- Core of a 20 kHz ultrasonic head: passes the vibration of a piezo stack to a probe, enlarges it, and carries the stack. Datum: output face, upward positive.
- Probe: 12 mm face, M6 x 1 stud 9 mm long, tightened with 4 N m by two spanners.
- Stack: 30 mm rings on a face at 80 mm. An M8 bolt reaches 10.2 mm in and pulls 24 kN.
- The still plane is expected at 69 mm; hold the part only there.
- Sleeve bore 45 mm. O-rings 40 x 2.5 mm lie against seats at 64 and 74 mm and need 15 to 25% squeeze.
- Against turning: two 4 mm plastic pins at 69 mm, opposite each other, reaching in to 18.8 mm from the axis without gripping.
- Earth lead: 1.5 mm ferrule from above, 17 mm from the axis, clamped by a radial M3 screw.
- The head's casing begins at 48 mm, with a 20 mm hole.
- 1,500 a year.

Titanium grade 5 bears endless vibration and loses little of it as heat. The part is turned from bar, and its end faces are finished flat, because they carry the wave.

The section drops from 30 to 12 mm, an area ratio of 6.25, which enlarges the stroke. An 8 mm radius eases the step.

An 8 mm flange centred at 69 mm holds the part where it moves least. It is 43.5 mm across, so it clears the sleeve by 0.75 mm. A 45 degree cone on each side centres it and leaves each O-ring 2.05 mm of room, an 18% squeeze. The pins stand in 4.8 mm holes, 0.4 mm free all round, so they stop rotation but pass on little vibration.

The bolt's thread in the titanium fills 88% of each pitch where it would strip, so it carries 24,000 / (0.88 x π x 8 x 10.2) = 106 MPa in shear, about a fifth of the some 550 MPa that grade 5 bears. The probe's thread is 11 mm deep for a 9 mm stud, so the faces meet first. Spanner flats, 10 mm across, lie at 38 to 46 mm, just outside the casing.

The model, in CadQuery:

```python
"""Front mass."""

import cadquery as cq

SHAFT_D, SHAFT_AF, FLAT_L = 12, 10, 8
SHAFT_FLAT_Z, STEP_Z, STEP_R, MASS_L = 42, 65, 8, 80  # a quarter wave to the node
NODE_D = 43.5
NODE_T = 8
NODE_R = 1
NODE_CONE = 1.75
NODE_Z = STEP_Z + NODE_T / 2
KEYS = (0, 180)
KEY_HOLE = (4.8, 4)
PIEZO_D = 30
BOLT_D = 8
BOLT_TAP_L = 13
LEADS = {"bond": 270}
LEAD_R = 17
BOND_TAP_L = 6
FERRULE_HOLE = 1.8
PROBE_THREAD = 6
PROBE_TAP_L = 11


def radial(tool, angle, d, z):
    """Puts a tool on a round of that diameter; its z points outward."""
    return (
        tool.rotate((0, 0, 0), (0, 1, 0), 90)
        .translate((d / 2, 0, z))
        .rotate((0, 0, 0), (0, 0, 1), angle)
    )


def turned(*corners):
    """Revolves corners (diameter, z) about z."""
    return (
        cq.Workplane("XZ")
        .polyline([(d / 2, z) for d, z in corners])
        .close()
        .revolve(360, (0, 0, 0), (0, 1, 0))
    )


def tapped(d, pitch, depth, z, way, point=0.182):
    """A blind tapped hole that starts at z, from the drill's point to its mouth."""
    core, end = d - pitch, z + way * (depth + 2.5 * pitch)
    return turned(
        (0, end + way * point * core),
        (core, end),
        (core, z + way * depth),
        (d, z + way * depth),
        (d, z),
        (0, z),
    )


def drilled(d, depth):
    """A blind hole below z = 0, with the drill's point."""
    return turned((0, -depth - 0.3 * d), (d, -depth), (d, 0), (0, 0))


def flats(across, z, length):
    """Two spanner flats, square to y."""
    return (
        cq.Workplane("XY", origin=(0, 0, z))
        .pushPoints([(0, s * (across / 2 + 2)) for s in (-1, 1)])
        .box(20, 4, length)
    )


top, face = STEP_Z + NODE_T, NODE_D - 2 * NODE_CONE
key_hole, screw_hole = drilled(*KEY_HOLE), tapped(3, 0.5, BOND_TAP_L, 0, -1, 0.3)

mass = (
    cq.Workplane("XZ")
    .moveTo(0, 0)
    .lineTo(SHAFT_D / 2, 0)
    .lineTo(SHAFT_D / 2, STEP_Z - STEP_R)
    .tangentArcPoint((STEP_R, STEP_R), relative=True)
    .lineTo(face / 2, STEP_Z)
    .lineTo(NODE_D / 2, STEP_Z + NODE_CONE)
    .lineTo(NODE_D / 2, top - NODE_CONE)
    .lineTo(face / 2, top)
    .lineTo(PIEZO_D / 2 + NODE_R, top)
    .tangentArcPoint((-NODE_R, NODE_R), relative=True)
    .lineTo(PIEZO_D / 2, MASS_L)
    .lineTo(0, MASS_L)
    .close()
    .revolve(360, (0, 0, 0), (0, 1, 0))
    .cut(tapped(PROBE_THREAD, 1, PROBE_TAP_L, 0, 1))
    .cut(tapped(BOLT_D, 1.25, BOLT_TAP_L, MASS_L, -1))
    .cut(flats(SHAFT_AF, SHAFT_FLAT_Z, FLAT_L))
)
for a in KEYS:
    mass = mass.cut(radial(key_hole, a, NODE_D, NODE_Z))
mass = mass.cut(radial(screw_hole, LEADS["bond"], NODE_D, NODE_Z))

ferrule_hole = (
    cq.Workplane("XY", origin=(0, 0, STEP_Z))
    .polarArray(LEAD_R, LEADS["bond"], 360, 1)
    .circle(FERRULE_HOLE / 2)
    .extrude(NODE_T)
)
result = mass.cut(ferrule_hole)
```
